At each end of its travel a hand-pushed grinding table (50 N, sometimes with a knock) runs onto a rubber buffer, 15 mm across with an M4 stud 8 mm long, and each buffer needs a holder on the saddle's side: 1,000 a year for 500 machines. From the buffer's axis, the saddle's upright side offers two M6 threads 34 mm below, at 13.5 and 30.5 mm to the rear, and is flat from 17 to 41 mm below. The moving rack passes 10 mm in front of the axis, a moving rail 10 mm behind it and the table 10 mm above, while on the right side a grease nipple sticks out past the saddle, 17.5 mm to the rear, with its lower edge 12.5 mm below the axis.

The buffer sits in a slot between rack and rail, while the saddle's threads lie lower and further back. That makes the plate an L: a foot 46 x 23 mm on the saddle and an upright 17 mm wide, which leaves 1.5 mm to the rack, the rail and the table. The foot ends 17 mm below the axis, so the grease nipple is 4.5 mm clear of it.

The plate is 8 mm thick, the length of the stud, so the thread is used fully and nothing sticks out behind. At the upright's root 50 N x 17 mm / 181 mm³ = 4.7 N/mm². A knock of 1,000 N would give 94 N/mm², which mild steel S235 still takes.

The outline is laser-cut, and the holes are drilled, and one tapped, afterwards. The M4 thread runs right through, so the buffer can be screwed in from either face and one plate serves both sides of the saddle.

CAD program (build123d, mm):

```python
"""Buffer plate. Screwed to a side of the saddle, it holds a buffer up between rack and rear rail. Origin: on the buffer's axis; on the machine x points to the rear and y upward"""

import math
from collections import namedtuple
from build123d import *

RIGHT = (1, 0, 0)
BACK = (0, 1, 0)
UP = (0, 0, 1)
DOWN = (0, 0, -1)
PITCH = {2: 0.4, 3: 0.5, 4: 0.7, 5: 0.8, 6: 1, 8: 1.25, 10: 1.5, 12: 1.75, 14: 1.5, 16: 2}  # coarse, but for M14
CLEAR = {3: 3.4, 4: 4.5, 5: 5.5, 6: 6.6, 8: 9, 10: 11, 12: 13, 16: 17}
BUFFER_STUD = (4, 8)
BUFFER_Y = 182.5
BUFFER_Z = 160
BUFFER_PLATE_T, BUFFER_PLATE_W, BUFFER_FOOT_L, BUFFER_FOOT_Z, BUFFER_SCREWS_Y, BUFFER_SCREW_Z = 8, 17, 46, (120, 143), (196, 213), 126


def tan(angle):
    return math.tan(math.radians(angle))


def frame(at, way=UP, turn=0):
    """A place whose z points along way, turned about it; before the turn, its x lies along x, or along y if way does."""
    return Plane(at, x_dir=BACK if abs(Vector(way).X) > 0.999 else None if Vector(way).X else RIGHT, z_dir=way).location * Rot(0, 0, turn)


def outline(points, plane=Plane.XY, radius=0):
    with BuildSketch(plane) as sketch:
        with BuildLine():
            Polyline(*points, close=True)
        make_face()
        if radius:
            fillet(sketch.vertices(), radius)
    return sketch.sketch


def turned(profile, mode=Mode.ADD, place=Location(), radius=0):
    """A profile of (radius, z) points, revolved about the z of place."""
    revolve(place * outline(profile, Plane.XZ, radius), Axis.Z.located(place), mode=mode)


def boss(places, way, d, length, mode=Mode.ADD):
    with Locations(*[frame(at, way) for at in places]):
        Cylinder(d / 2, length, align=(Align.CENTER, Align.CENTER, Align.MIN), mode=mode)


def drill(places, way, d, depth):
    boss(places, way, d, depth, Mode.SUBTRACT)


Holes = namedtuple("Holes", "name kind places way d depth pitch", defaults=[0])


def core_size(hole):
    """The drill that goes before a tap or reamer."""
    less = {"tap": hole.pitch or PITCH.get(hole.d), "ream": 0.25 if hole.d > 13 else 0.2}
    return math.floor(20 * (hole.d - less.get(hole.kind.split()[0], 0)) + 0.01) / 20


def drill_point(d):
    return d / 2 / tan(59)


def sink(chart):
    """Cuts the holes of a chart; under a blind thread or fit the drill goes deeper."""
    for hole in chart:
        drill(hole.places, hole.way, hole.d, hole.depth)
        if hole.kind in ("drill", "tap", "ream"):
            core, depth = core_size(hole), hole.depth + {"drill": 0, "tap": 3 * PITCH.get(hole.d, 0), "ream": 2}[hole.kind]
            with BuildPart(mode=Mode.PRIVATE) as bit:
                turned([(0, 0), (core / 2, 0), (core / 2, depth), (0, depth + drill_point(core))])
            add([frame(at, hole.way) * bit.part for at in hole.places], mode=Mode.SUBTRACT)


BUFFER_THREAD = Holes("buffer", "tap through", [(0, 0, BUFFER_PLATE_T)], DOWN, BUFFER_STUD[0], BUFFER_PLATE_T)
BUFFER_PLATE_HOLES = [BUFFER_THREAD, Holes("fixing screws", "drill through", [(y - BUFFER_Y, BUFFER_SCREW_Z - BUFFER_Z, BUFFER_PLATE_T) for y in BUFFER_SCREWS_Y],
                                           DOWN, CLEAR[6], BUFFER_PLATE_T)]

half, (low, high) = BUFFER_PLATE_W / 2, (z - BUFFER_Z for z in BUFFER_FOOT_Z)
with BuildPart() as plate:
    extrude(outline([(-half, low), (BUFFER_FOOT_L - half, low), (BUFFER_FOOT_L - half, high), (half, high), (half, half), (-half, half)], radius=3), BUFFER_PLATE_T, dir=UP)
    sink(BUFFER_PLATE_HOLES)

result = plate.part
```
